- In a four-pole generator rotor, bars through the pole faces carry current when the load jumps or its phases are unequal. That current steadies the magnetic field. This is one such bar.
- Rotor core: steel sheets, 390 mm long, with straight holes of 10.2 mm, four in each pole, 183 mm from the shaft's axis.
- End plates: copper, 3 mm thick, one flat on each end of the core, with holes in line. They must connect all the bars with low resistance.
- Speed: 1,500 rpm, so 157 rad/s.
- Heat: class H windings beside it, up to 180 °C.
- Sixteen a rotor, 4,800 a year.

A damper works by letting current flow, so the bar should resist it little. Copper of 10 mm diameter has 78.5 mm² and, over 0.4 m, 0.0172 x 0.4 / 78.5 = 0.09 milliohm when cold. Steel would have several times as much. Copper also matches the end plates, to which the bar is welded.

Round rod is sawn to length and deburred at both ends, as a saw's burr would catch in the sheets. It needs no further work. In a hole of 10.2 mm it has 0.1 mm of play all round, so it slides through 390 mm of stacked sheets.

The length is 400 mm. Core and both plates take 390 + 2 x 3 = 396 mm, which leaves 2 mm standing out at each end for the weld.

The bar weighs 0.28 kg. At full speed it pulls outward with 0.28 x 0.183 x 157² = 1,260 N. The core supports it along nearly its whole length, so the welds needn't hold it against that force.

The part in CadQuery (millimetres):

```python
"""Damper bar."""

import cadquery as cq

CORE = (325, 715)
DAMPER_D = 10
DAMPER_T = 3

CORE_L = CORE[1] - CORE[0]
DAMPER_L = CORE_L + 2 * DAMPER_T + 4

result = cq.Workplane("XY").circle(DAMPER_D / 2).extrude(DAMPER_L / 2, both=True)
```
